A small circuit board stands upright above a 3 mm aluminium deck, and two supports hold it from behind, 40 mm apart. Each support is fixed by a countersunk M3 screw from under the deck, which enters it by 5 mm, and takes two M2.5 board screws, 29 and 50 mm above the deck. The board's back is 3 mm in front of the M3 screw's axis. A sensor on that back comes within 4.2 mm of the axis at one side. Pushing in plugs can load each support with about 20 N at a height of 50 mm. Twenty are needed a year, for a bench where liquids are handled.

The board's back is 3 mm from the screw's axis, so a 6 mm square bar fits as it comes, with its flat face against the board. It also leaves 1.2 mm to the sensor. I saw it from 6061 bar to 54 mm, drill and tap it in a jig, and anodise it against the damp.

The M2.5 threads go right through, at 29 and 50 mm. Through holes are easier to tap than blind ones, and 4 mm of bar remain above the upper one's axis. In the foot is an M3 thread, 7 mm deep.

A push of 20 N at 50 mm bends the foot with 1,000 N mm. Round the M3 thread the section modulus is about 35 mm³, so the stress is 29 MPa. The screw is loaded more: the post tips over its edge, 3 mm from the axis, which pulls with 1,000/3 = 333 N. An M3 screw carries that, but must be tightened well.

The part in CadQuery (millimetres):

```python
"""Board post."""

import cadquery as cq

PITCH = {2: 0.4, 2.5: 0.45, 3: 0.5, 4: 0.7, 6: 0.5}  # M6 has the fine pitch
PLATE = 3
RIM_Z = 120
DECK_Z = RIM_Z + PLATE
HEAD_BOARD_AT = (-43, 146, 147)
HEAD_BOARD = (72, 31)
POST_V = (5, 26)
POST = 6


def tap(size, depth):
    """A blind thread, drilled two pitches deeper."""
    thread = cq.Workplane("XY").circle(size / 2).extrude(depth)
    drill = cq.Workplane("XY").circle((size - PITCH[size]) / 2).extrude(depth + 2 * PITCH[size])
    return thread.union(drill)


POST_H, POST_TAPS = HEAD_BOARD_AT[2] + HEAD_BOARD[1] - DECK_Z - 1, [HEAD_BOARD_AT[2] - DECK_Z + v for v in POST_V]

cross_holes = (
    cq.Workplane("YZ")
    .pushPoints([(0, z) for z in POST_TAPS])
    .circle(2.5 / 2)
    .extrude(POST / 2, both=True)
)

post = (
    cq.Workplane("XY")
    .box(POST, POST, POST_H, centered=(True, True, False))
    .cut(cross_holes)
    .cut(tap(3, 7))
)

result = post
```
